Needed, 40,000 a year: a cover for the screw in the drive hub of a robotic pool cleaner, pushed in by thumb at assembly, prised out for service, and staying put in moving chlorinated water. It goes into a round recess 5 mm deep, 14.0 mm across at the floor and 14.16 mm at the mouth; from that floor a screw head 9.5 mm across rises 3.7 mm in the middle, and two opposite windows in the wall, each 5.2 mm wide at the top and reaching out to a radius of 7.4 mm, end in ledges 1.45 mm above the floor.

Nothing loads this cover but water and a thumb, so it can hold itself by a snap. It is moulded in acetal, which is springy enough to go in and out again.

- The skirt is a little over 1 mm thick and stands on the recess floor round the screw head.
- Two beads, 4.6 mm wide and 14.7 mm across, catch under the ledges. They are 0.3 mm larger in radius than the recess, and a sloped lower edge leads them in. Their upper faces slope at 45 degrees, from 1.05 mm above the floor at the tip up to the skirt, and pass 0.09 mm under the edge of the ledge, so a pull on the rim draws the beads inward. Square faces would overlap the square ledges by 0.3 mm in radius with nothing to draw them in, and the cover couldn't be prised out without tearing them.
- The web starts 4 mm above the floor and clears the screw head by 0.3 mm.
- The rim ends 1.6 mm outside the recess, so that pliers can grip it.
- Three arms cross the sunk face, level with the rim.

The beads are undercut, so two jaws of the mould form the outside and part sideways.

The model, in build123d:

```python
"""Hub plug. z is the distance from the robot's centre plane and points out of the recess, whose floor lies at seat, z = 176.2."""

import math
from build123d import *

PIN_END = 174.2


def turns(corners):
    """Each corner of an outline with its radius, and the ways in and out."""
    points = [Vector(c[0], c[1]) for c in corners]
    for k, c in enumerate(corners):
        yield points[k], c[2] if len(c) > 2 else 0, (points[k] - points[k - 1]).normalized(), (points[(k + 1) % len(points)] - points[k]).normalized()


def sketch(corners, plane=Plane.XY, offset=0):
    """A face from corners (x, y) or (x, y, fillet radius)."""
    spans = []
    for p, r, a, b in turns(corners):
        half = math.acos(max(-1, min(1, a.dot(b)))) / 2
        reach = r * math.tan(half)
        spans.append([p - a * reach, p + (b - a).normalized() * (r / math.cos(half) - r), p + b * reach] if r else [p])
    edges = []
    for span, after in zip(spans, spans[1:] + spans[:1]):
        edges += [Edge.make_three_point_arc(*span)] if len(span) > 1 else []
        edges.append(Edge.make_line(span[-1], after[0]))
    return plane.offset(offset) * Face(Wire(edges))


def block(x0, x1, y0, y1, z0, z1):
    return Solid.make_box(x1 - x0, y1 - y0, z1 - z0, Plane((x0, y0, z0)))


def profile(corners):
    """The section (radius, z) of a round piece."""
    return sketch(corners, Plane.XZ)


def spun(corners):
    return Solid.revolve(profile(corners), 360, Axis.Z)


seat = PIN_END + 2
with BuildPart() as plug:
    revolve(profile([(5.8, seat), (6.8, seat), (6.95, seat + 1.4), (7.02, seat + 6.6), (5.6, seat + 6.6), (5.5, seat + 5.4), (0, seat + 5.4), (0, seat + 4), (5.7, seat + 4)]), Axis.Z)
    add(spun([(6.3, seat), (6.8, seat), (7.33, seat + 0.9), (7.33, seat + 1.05), (6.3, seat + 2.08)]) & block(-10, 10, -2.3, 2.3, seat, seat + 2))  # two beads, sloped on top so that a pull draws them in
    with Locations((0, 0, seat + 5.8)), PolarLocations(3, 3, 30):
        Box(6, 1.3, 1.6)

result = plug.part
```
